Everything in a wafer rotor's cage stands on this rear plate, which turns at up to 2,800 rpm in a 285 mm bowl, 8 mm clear of it, and is driven with up to 3.8 N·m by a stem with a 30 mm spigot and a 60 mm flange behind. From the axis, with +y toward the cassette's open side, it takes four rails with 12 × 3 mm tenons, 1.5 mm long, at (±92.5, 49) and (±34.5, −107.5), hollow 12 mm rods at (±56, 97), 8 mm rods at (±71.7, −44.8), a solid 12 mm rod at (0, 80.8), and 6 mm shanks at (±86, 39) and (±45, 0). The rails reach a radius of 129 mm; with a full cassette in the cage, the rear balancing plane is 1.6 kg·mm heavy toward +y, which the plate must take out, and 200 plates a year meet pure water and may shed neither particles nor ions.

Thirteen pieces and the stem have to stand in the right place before anyone welds them. So the plate is its own jig: every piece has a hole or seat with at most 0.2 mm of play.

Solid rods and shanks go right through and can be welded from behind. The hollow rods stand in blind seats 1.5 mm deep, and the rails' tenons in slots 1.6 mm deep. All thirteen pieces must also be welded all round on the plate's front: only that keeps liquid out of the hollow rods, and a gap left open there would hold polishing acid and bleed it into the pure water. The sleeve on the solid 12 mm rod, which ends 0.5 mm from the plate, must be made 2 mm shorter to clear a 2 mm fillet there. The stem's spigot fills the 30 mm hole in the middle and needs the same weld in front; its flange and the solid rods and shanks need one all round behind, where the bowl is as wet.

I laser-cut the plate from 6 mm 316L with the holes for rods, shanks and spigot undersize, then bore these to size and mill the seats in one clamping, as a laser's ±0.1 mm would use up the 0.1 mm of play round the rods; the welded rotor can then be electropolished. A diameter of 264 mm covers the rails and leaves 10.5 mm to the bowl. Its own speed stresses it little: 0.83 × 8,000 × 38.7² = 10 MPa at the central hole.

Three 11 mm holes near the rim, on the open side, remove 3 × 4.6 g at about 115 mm, which is the 1.6 kg·mm asked for.

The model, in build123d:

```python
"""Rotor plate. Rails, rods, ledges, stops and stem are welded into its seats and holes"""

import math
from build123d import *

EDGE_BREAK = 1
ROTOR_D = 264
ROTOR_T = 6
PLATE_BALANCE_D = 11
PLATE_BALANCE_AT = [(-22, 114), (0, 116), (22, 114)]
RAIL_X = 94
RAIL_Y = 62
RAIL_T = 3
FOOT_RAIL_AT = (33, -94.5)  # for feet up to 94 across
TENON_L = 1.5
RAIL_TENON_AT = 13
MORTISE = (11.4, 3.1)
MORTISE_DEPTH = 1.6
LEDGE_D = 10
LEDGE_Y = 39
LEDGE_X = RAIL_X - RAIL_T - LEDGE_D / 2
ROD_D = 8
GUIDE_R = 84.5
GUIDE_ANGLE = 122
TIE_D = 12
TIE_AT = (56, 97)
WAFER_D, WAFER_OFFSET, WAFER_GAP = 150, 2.5, 1.3
WAFER_ROD_D = 12
SLEEVE_D = 14
WAFER_ROD_R = WAFER_D / 2 - WAFER_OFFSET + WAFER_GAP + SLEEVE_D / 2
STOP_X = 45
ROD_SHANK = 6
ROD_PLAY = 0.1
STEM_SPIGOT = 30


def on_circle(d, angles):
    return [(d / 2 * math.cos(math.radians(a)), d / 2 * math.sin(math.radians(a))) for a in angles]


def drill(at, way, d, depth, pointed=False):
    add(Solid.make_cylinder(d / 2, depth, Plane(at, z_dir=way)), mode=Mode.SUBTRACT)
    if pointed:
        add(Solid.make_cone(d / 2, 0, 0.3 * d, Plane(at, z_dir=way).offset(depth)), mode=Mode.SUBTRACT)


def holes(places, d):
    with Locations(*places):
        Hole(d / 2)


BELOW = (Align.CENTER, Align.CENTER, Align.MAX)
DOWN = (0, 0, -1)


def top_face(part):
    return part.faces().sort_by(Axis.Z)[-1]


GUIDE_ANGLES, TIES_AT = (90 + GUIDE_ANGLE, 90 - GUIDE_ANGLE), [(side * TIE_AT[0], TIE_AT[1]) for side in (1, -1)]
RAIL_HEELS = [Rot(0, over, 0) * heel for heel in (Pos(RAIL_X, RAIL_Y), Pos(FOOT_RAIL_AT) * Rot(0, 180, 0)) for over in (0, 180)]
ROD_HOLES = [(on_circle(2 * GUIDE_R, GUIDE_ANGLES), ROD_D + ROD_PLAY), ([(0, WAFER_ROD_R)], WAFER_ROD_D + ROD_PLAY),
             ([(side * x, y) for x, y in ((STOP_X, 0), (LEDGE_X, LEDGE_Y)) for side in (-1, 1)], ROD_SHANK + ROD_PLAY)]


def mortises():
    """For the tenons of the four rails"""
    with BuildSketch() as sketch, Locations(*[(heel * Pos(-RAIL_T / 2, -RAIL_TENON_AT)).position for heel in RAIL_HEELS]):
        SlotCenterToCenter(*MORTISE, rotation=90)
    return sketch.sketch


with BuildPart() as part:
    Cylinder(ROTOR_D / 2, ROTOR_T, align=BELOW)
    chamfer(top_face(part).edges(), EDGE_BREAK)
    Hole(STEM_SPIGOT / 2)
    for places, d in ROD_HOLES:
        holes(places, d)
    extrude(mortises(), -MORTISE_DEPTH, mode=Mode.SUBTRACT)
    for x, y in TIES_AT:
        drill((x, y, 0), DOWN, TIE_D + ROD_PLAY, TENON_L)
    holes(PLATE_BALANCE_AT, PLATE_BALANCE_D)

result = part.part
```
